Two upright bars run down the sides of a thigh, above the knee. Design the piece behind the leg that ties them together and backs a padded cuff. Datum: the middle of the thigh.

- The bars' inner faces are 65 mm to each side; the bars are 20 mm wide, centred on the datum. Two 4 mm rivets each, 8 mm above and below.
- A front strap is fixed at the outer side by one 4 mm rivet, 28 mm forward of the bar's centre line, measured round the cuff.
- Leather and foam, 5.5 mm together, line the inside; the thigh measures 390 mm round. No rivet may be felt.

If it alone kept the knee from folding, the thigh would press on it with 855 N. Sweat. One shape for both legs, 240 a year.

Pressed by the thigh, the band pulls on each bar with 428 N: over (32 - 8.2) x 3 = 71 square mm, only about 6 MPa. Bending across the back is far harder on it. Taken as a beam with free ends, 130 mm long and evenly loaded, it bears 855 x 130 / 8 = 13,900 N mm; over 32 x 3 x 3 / 6 = 48 cubic mm that is about 290 MPa. 7075-T6 yields near 500 MPa, so 3 mm holds, and 2 mm, at about 650 MPa, would not. The section suits the rivets too. At 3 mm the sheet takes a 90 degree countersink, 7.5 mm wide and 1.7 mm deep, with straight hole left below it. At 32 mm wide, the holes for the bars sit 8 mm from each edge.

It is flat under both bars, so the rivets draw up squarely, and then bends round the back on 55 mm radii with a short flat between them. On the outer side it runs on 28 mm past the flat, to carry the strap's rivet.

The holes lie evenly about mid-height, so the band turned over fits the other leg.

7075-T6 sheet is laser-cut, rolled, then drilled and countersunk from the inside. Corners have a 4 mm radius, and anodising keeps sweat off the metal.

The part in FreeCAD (millimetres):

```python
"""Orange band."""

import math
import FreeCAD as App
import Part
from FreeCAD import Vector

KNEE_HALF = 65
RIVET_D = 4
RIVET_HOLE = 4.1
RIVET_SINK = 7.5
BAND = 32
CUFF_FLAT, CUFF_BACK = 12, 10  # flat under the upright, flat at the back
BAND_T, BAND_TAB, BAND_EDGE, TAB_RIVET = 3, 28, 2 * RIVET_D, 16
CORNER = 4


def way(angle):
    return Vector(math.cos(angle), math.sin(angle), 0)


def bend(center, radius, start, end):
    points = [center + way(a) * radius for a in (start, (start + end) / 2, end)]
    return Part.Arc(*points).toShape()


def side_line(lift):
    """The band's course at a lift to its right, from the tab round the back."""
    z = -BAND / 2
    r, rear_r = KNEE_HALF + lift, KNEE_HALF - CUFF_BACK + lift
    back = CUFF_FLAT + rear_r
    return [
        bend(Vector(0, -CUFF_FLAT, z), r, -BAND_TAB / KNEE_HALF, 0),
        Part.makeLine(Vector(r, -CUFF_FLAT, z), Vector(r, CUFF_FLAT, z)),
        bend(Vector(CUFF_BACK, CUFF_FLAT, z), rear_r, 0, math.pi / 2),
        Part.makeLine(Vector(CUFF_BACK, back, z), Vector(-CUFF_BACK, back, z)),
        bend(Vector(-CUFF_BACK, CUFF_FLAT, z), rear_r, math.pi / 2, math.pi),
        Part.makeLine(Vector(-r, CUFF_FLAT, z), Vector(-r, -CUFF_FLAT, z)),
    ]


def band_blank():
    """A strip of that width with rounded corners."""
    inner, outer = side_line(-BAND_T), side_line(0)
    tab_end = Part.makeLine(outer[0].valueAt(outer[0].FirstParameter), inner[0].valueAt(inner[0].FirstParameter))
    far_end = Part.makeLine(inner[-1].valueAt(inner[-1].LastParameter), outer[-1].valueAt(outer[-1].LastParameter))
    plan = Part.Face(Part.Wire(inner + [far_end] + outer[::-1] + [tab_end]))
    blank = plan.extrude(Vector(0, 0, BAND))
    # the short edges at both ends of the strip
    end_edges = [e for e in blank.Edges if abs(e.Length - BAND_T) < 0.01]
    return blank.makeFillet(CORNER, end_edges)


def counter_sink(point, out):
    """A 90 degree countersunk hole from the inner face outward, clear toward the wearer."""
    hole = Part.makeCylinder(RIVET_HOLE / 2, 2 * BAND_T, point, out)
    sink = Part.makeCone(RIVET_SINK / 2, 0, RIVET_SINK / 2, point, out)
    clearance = Part.makeCylinder(RIVET_SINK / 2, 2 * BAND_T, point, out * -1)
    return hole.multiFuse([sink, clearance])


def band_sinks():
    inner = KNEE_HALF - BAND_T
    sinks = [
        counter_sink(Vector(side * inner, 0, at), Vector(side, 0, 0))
        for side in (1, -1)
        for at in (BAND_EDGE - BAND / 2, BAND / 2 - BAND_EDGE)
    ]
    out = way(-TAB_RIVET / KNEE_HALF)
    sinks.append(counter_sink(Vector(0, -CUFF_FLAT, 0) + out * inner, out))
    return sinks


result = band_blank().cut(band_sinks()).removeSplitter()
Part.show(result)
```
